- End wall of the equipment bay in a seabed grab. Four a year.
- Datum: middle of the wall's bottom edge.
- A floor, 640 deep and 20 thick, butts against the inner face from height 0 to 20.
- Two 12 mm cross plates meet the inner face, 308 to 320 either side of the middle, from 232 to 400 up. They pull upward, 44 kN at most on one wall.
- The bottom edge stands on a 25 mm leg plate, 470 wide.
- Removable side panels end beside the wall; their outer faces are 330 from the middle.
- A hood's eave passes 403 up and must not rest on the wall.
- One of the two walls takes a switch with an M32 thread and a 52 mm flange, 220 up on the centreline.
- Seawater must fill and leave the bay freely. Hands reach the edges.

This wall carries a pull and lets water through, so it is one flat S355 plate, laser cut, welded in and painted.

It is 664 wide, which covers the panels' ends by 2 mm a side. At 400 high it stops 3 mm under the eave, so the hood's load cannot bypass its bolts.

Four 32 mm drain holes have their centres 36 up. Their lowest points are then level with the floor's top, and no puddle stays, provided that the floor's weld stops short of each drain: a bead across it would dam the water. Three slots of 36 × 80 and a notch 540 wide and 20 deep in the top edge let water and air pass higher up. The middle slot also takes the switch, whose 52 mm flange spans its width. That keeps both walls identical.

With 12 mm thickness, the section through the drains is (664 − 128) × 12 = 6,432 mm², or 7 MPa at 44 kN. The edges of both faces are broken 0.5 mm for hands and paint. So are the six square corners through the thickness, four of the outline and two at the notch: with only the faces' edges broken, each would keep 11 mm of sharp edge where hands reach.

CAD program (FreeCAD, mm):

```python
"""Side plate, lying on its inner face: X runs along the bottom edge from its middle, Y up the wall.

BAY_Z is the height of the bottom edge in the whole grab; SIDE_SLOT_Z and DRAIN_Z count from the same zero.
"""

import FreeCAD as App
import Part
from FreeCAD import Vector

EDGE_BREAK = 0.5  # comes off the cut edges that a hand meets, where a piece is too large to tumble
BAY_Z = 1080
SIDE_T = 12
SIDE_W, SIDE_H = 664, 400
VENT_W, VENT_H = 540, 20
SIDE_SLOT_W, SIDE_SLOT_H, SIDE_SLOT_PITCH, SIDE_SLOT_Z = 36, 80, 150, 1300
DRAIN_D, DRAIN_PITCH, DRAIN_Z = 32, 140, 1116


def rounded_block(width, height, radius, x, y):
    """A block as thick as the plate, centred on x, y, with its upright edges rounded."""
    block = Part.makeBox(width, height, SIDE_T, Vector(x - width / 2, y - height / 2, 0))
    return block.makeFillet(radius, [e for e in block.Edges if e.BoundBox.ZLength > 0.01])


def face_edges(plate):
    """The edges of a flat piece's two faces."""
    return [e for e in plate.Edges if e.BoundBox.ZLength < 0.01]


plate = Part.makeBox(SIDE_W, SIDE_H, SIDE_T, Vector(-SIDE_W / 2, 0, 0))
cutters = [rounded_block(VENT_W, 2 * VENT_H, 10, 0, SIDE_H)]
for i in range(3):
    cutters.append(rounded_block(SIDE_SLOT_W, SIDE_SLOT_H, 10, (i - 1) * SIDE_SLOT_PITCH, SIDE_SLOT_Z - BAY_Z))
for i in range(4):
    cutters.append(Part.makeCylinder(DRAIN_D / 2, SIDE_T, Vector((i - 1.5) * DRAIN_PITCH, DRAIN_Z - BAY_Z, 0)))
plate = plate.cut(cutters)

through = [e for e in plate.Edges if e.BoundBox.ZLength > 0.01]
# the square corners are at the very bottom and the very top
corners = [e for e in through if e.CenterOfMass.y < 0.01 or e.CenterOfMass.y > SIDE_H - 0.01]
plate = plate.makeChamfer(EDGE_BREAK, face_edges(plate) + corners)

result = plate
Part.show(result)
```
